- Left forearm and hand of a palm-sized toy robot, in one rigid piece. The hand carries nothing, but should look like a sturdy glove with fingers.
- Measure from the elbow axis, along x; +x is outward, -y forward, and the arm hangs toward -z.
- Upper arm: a fork with a 2.8 mm gap centred on x = 0, with a flat roof 2.8 mm above the axis. Its cheeks reach 2.7 mm round the axis and 3.3 mm to each side.
- A steel peg of 2 mm runs through the fork.
- Motion: bends forward from 0 to 90 degrees, stopping at each end on the fork's roof.
- Friction of about 4 mN m comes from an O-ring, 2 mm bore and 0.8 mm cord, which must not rub on the fork.
- Children pull and twist it by the fingers. No sharp points.
- 200,000 a year.

The elbow decides the upper end. A tongue 2.6 mm thick leaves 0.1 mm on each side in the fork. Its top and its front edge are flats 2.79 mm from the axis. The top meets the fork's roof when the arm is straight and the front edge meets it at 90 degrees, with a round between them. The O-ring sits in a pocket 1.1 mm deep below the tongue's side face, squeezed by 0.15 mm. The squeeze widens the 0.8 mm cord to about 0.95 mm, so from a pocket 0.9 mm deep it would stand some 0.05 mm out and rub on the fork when the tongue lies against that side. At 1.1 mm it stays about 0.15 mm below the face, and 1.5 mm of the tongue's thickness is left for the peg's bore.

The cuff begins 3 mm below the axis, clear of the fork's 2.7 mm. Where the tongue enters it, 0.25 mm fillets ease the corner that bends when the fingers are pulled sideways.

The glove is moulded in ABS. It would be a thick lump, slow to cool and prone to sink marks, so it is cored out from the palm side to walls of about 1.1 mm, with 2.2 mm left where the tongue joins. Three fingers, 2.5 mm thick with round tips, curl by 32 to 48 degrees. A grooved plate dresses the outer side; behind it the wall is about 2.2 mm, so a slight sink mark may still show there.

The model, in CadQuery:

```python
"""Left forearm."""

import math
import cadquery as cq

LEFT, RIGHT = 1, -1
BOTH = (LEFT, RIGHT)
PLAY = 0.1  # across, on the peg; and from ELBOW_R to the fork's roof
SQUEEZE = 0.15
LEAD, BORE_LEAD = 0.3, 0.2  # lead-ins: their length, and how much a small bore opens a side
PIN_CORD, POCKET_DEPTH = 0.8, 1.1  # an O-ring is pressed into the eye and grips the peg with about 4 mN m; squeezed, its cord is about 0.95 wide
ARM_PIN_D = 2
ELBOW_R = 2.7
TONGUE_T = 2.6
GAUNTLET = [(3, 2.7, 3.3), (5, 3.1, 3.6), (8, 3.7, 4.1), (11, 4.1, 4.3), (13.5, 3.8, 4.2), (14.9, 3, 4), (15.5, 2, 3.7)]  # from the elbow, outward, half width
PALM_X, ARM_WALL, CUFF_T = -2.2, 1.1, 2.2
GUARD_LINE, GUARD_W, GUARD_GROOVE = [(2.5, 5.2), (4, 6.2), (5, 8.9), (5.2, 10.8), (4.6, 12.8), (3.2, 13.8)], 3.2, 8.9  # the plate on the forearm's back
GUARD_FLARE = 15  # degrees, of its flanks
FINGER_R, FINGER_BEND, FINGER_X = 1.25, 3.8, 0.5
FINGERS = [(-2.3, 32), (0, 48), (2.3, 40)]  # across, degrees of curl

# x is the bore's radius, y its axis, pointing out of the eye
ELBOW_POCKET = cq.Plane(origin=(RIGHT * TONGUE_T / 2, 0, 0), xDir=(0, 0, 1), normal=(0, RIGHT, 0))


def ring_bore(length, place):
    """The bore of an eye, down from the face that has the O-ring's pocket."""
    r, pocket = (ARM_PIN_D + PLAY) / 2, ARM_PIN_D / 2 + PIN_CORD - SQUEEZE
    return (
        cq.Workplane(place)
        .polyline([
            (0, -length), (r + BORE_LEAD, -length), (r, LEAD - length), (r, -POCKET_DEPTH),
            (pocket, -POCKET_DEPTH), (pocket, -LEAD), (pocket + BORE_LEAD, 0), (0, 0),
        ])
        .close()
        .revolve(360, (0, 0, 0), (0, 1, 0))
    )


def gauntlet(rows, inset=0.0, palm=PALM_X):
    sections = []
    for reach, out, half in rows:
        out, half = out - inset, half - inset
        sections.append(
            cq.Workplane("XY", origin=(0, 0, -reach))
            .spline(
                [(palm, -half), (0.45 * out, -0.88 * half), (out, 0), (0.45 * out, 0.88 * half), (palm, half)],
                tangents=[(1, 0.03), (-1, 0.03)],
            )
            .close()
            .val()
        )
    return cq.Workplane(obj=cq.Solid.makeLoft(sections))


def finger(across, curl):
    """It leaves the cuff's end and curls toward the palm."""
    knuckle = cq.Workplane("XY", origin=(FINGER_X - FINGER_BEND, across, -GAUNTLET[-1][0]))
    digit = (
        knuckle.transformed(rotate=(0, -12, 0))
        .moveTo(FINGER_BEND, 0)
        .circle(FINGER_R)
        .revolve(curl + 12, (0, 0, 0), (0, 1, 0))
    )
    tip = (
        cq.Workplane("XY", origin=(FINGER_X - FINGER_BEND, across, -GAUNTLET[-1][0]))
        .transformed(rotate=(0, curl, 0))
        .center(FINGER_BEND, 0)
        .sphere(FINGER_R, angle1=-90, angle2=0)
    )
    return digit.union(tip)


def palm_pocket(inset=ARM_WALL):
    """The forearm is cored out from its inner side."""
    low, high = GAUNTLET[0][0] + CUFF_T - ARM_WALL + inset, GAUNTLET[-1][0] - inset
    near, far = -1, 8  # from the palm, beyond the pocket
    between = (
        cq.Workplane("XZ", origin=(0, 6, 0))
        .polyline([
            (PALM_X + near, -low - 0.05 * near),
            (PALM_X + far, -low - 0.05 * far),
            (PALM_X + far, -high + 0.1 * far),
            (PALM_X + near, -high + 0.1 * near),
        ])
        .close()
        .extrude(12)
    )
    return gauntlet(GAUNTLET, inset, PALM_X - 0.5).intersect(between)


hand = LEFT

cuff, r = GAUNTLET[0][0], ELBOW_R + PLAY - 0.01

guard = (
    cq.Workplane("XZ", origin=(0, GUARD_W, 0))
    .spline([(x, -reach) for x, reach in GUARD_LINE])
    .lineTo(1.5, -GUARD_LINE[-1][1])
    .lineTo(1.5, -GUARD_LINE[0][1])
    .close()
    .extrude(2 * GUARD_W)
)
groove = (
    cq.Workplane("XZ", origin=(GUARD_LINE[2][0] + 0.1, GUARD_W, -GUARD_GROOVE))
    .transformed(rotate=(0, 0, 45))
    .rect(0.8, 0.8)
    .extrude(2 * GUARD_W)
)
crest, flare = GUARD_LINE[3][0], math.tan(math.radians(GUARD_FLARE))
flanks = (
    cq.Workplane("XY")
    .polyline([(x, side * (GUARD_W / 2 + flare * (crest - x))) for side in BOTH for x in (0, crest + 1)[::side]])
    .close()
    .extrude(-GAUNTLET[-1][0])
)
guard = guard.cut(groove).intersect(flanks)

# its heel and its front edge end the elbow's range
tongue = (
    cq.Workplane("YZ", origin=(-TONGUE_T / 2, 0, 0))
    .moveTo(0, r)
    .lineTo(hand * (r - 0.3), r)
    .lineTo(hand * (r - 0.3), -cuff - 0.5)
    .lineTo(-hand * r, -cuff - 0.5)
    .lineTo(-hand * r, 0)
    .threePointArc((-hand * r * math.sqrt(0.5), r * math.sqrt(0.5)), (0, r))
    .close()
    .extrude(TONGUE_T)
    .edges("not |X")
    .chamfer(LEAD)
)

arm = gauntlet(GAUNTLET).union(guard)
for across, curl in FINGERS:
    arm = arm.union(finger(hand * across, curl))
arm = (
    arm.union(tongue)
    .edges("|Y")
    .filter(lambda e: abs(e.Center().z + cuff) < 0.01 and abs(abs(e.Center().x) - TONGUE_T / 2) < 0.01)
    .fillet(0.25)
    .cut(ring_bore(TONGUE_T, ELBOW_POCKET))
    .cut(palm_pocket())
)

result = arm
```
